A speed sensor inside a differential counts 40 pulses a turn from this ring, which rotates with the axle at up to 1,100 rpm in oil and carries no drive load. It goes onto a ground 36 mm seat, 8 mm long, against a 46 mm shoulder, and the sensor's tip is set for a toothed diameter of 48 mm. The axle line uses 20,000 a year.

The ring needs many equal teeth and magnetic material but little strength. Sintered steel suits that: one outline along the axis can be pressed in a die, teeth included, and at 20,000 a year the die replaces 40 cuts on every ring.

The ring is 8 mm wide. Its 40 slots are 1.8 mm wide and 2 mm deep with rounded corners, which leaves teeth about 2 mm wide at the 48 mm diameter, so tooth and gap are nearly equal for the sensor. Below the slots there are 4 mm of solid ring.

The bore is ground to 35.94 mm. On the 36 mm seat that gives 0.06 mm of interference, enough to carry a ring that transmits no torque, so it needs no key or screw. It runs in oil and stays bare.

The part in CadQuery (millimetres):

```python
"""Sensor ring."""

import cadquery as cq

SENSOR_Z, SENSOR_R, SENSOR_ROOT_R, SENSOR_TEETH, SENSOR_GAP = (-113, -105), 24, 22, 40, 1.8
SENSOR_SEAT_R, SENSOR_GRIP = 18, 0.06  # press fit

height = SENSOR_Z[1] - SENSOR_Z[0]

gap = (
    cq.Sketch()
    .rect(2 * (SENSOR_R - SENSOR_ROOT_R), SENSOR_GAP)
    .vertices()
    .fillet(0.4)
    .reset()
)

ring = (
    cq.Workplane("XY")
    .circle(SENSOR_R)
    .circle(SENSOR_SEAT_R - SENSOR_GRIP / 2)
    .extrude(height)
)

gaps = (
    cq.Workplane("XY")
    .polarArray(SENSOR_R, 0, 360, SENSOR_TEETH)
    .placeSketch(gap)
    .extrude(height)
)

result = ring.cut(gaps)
```
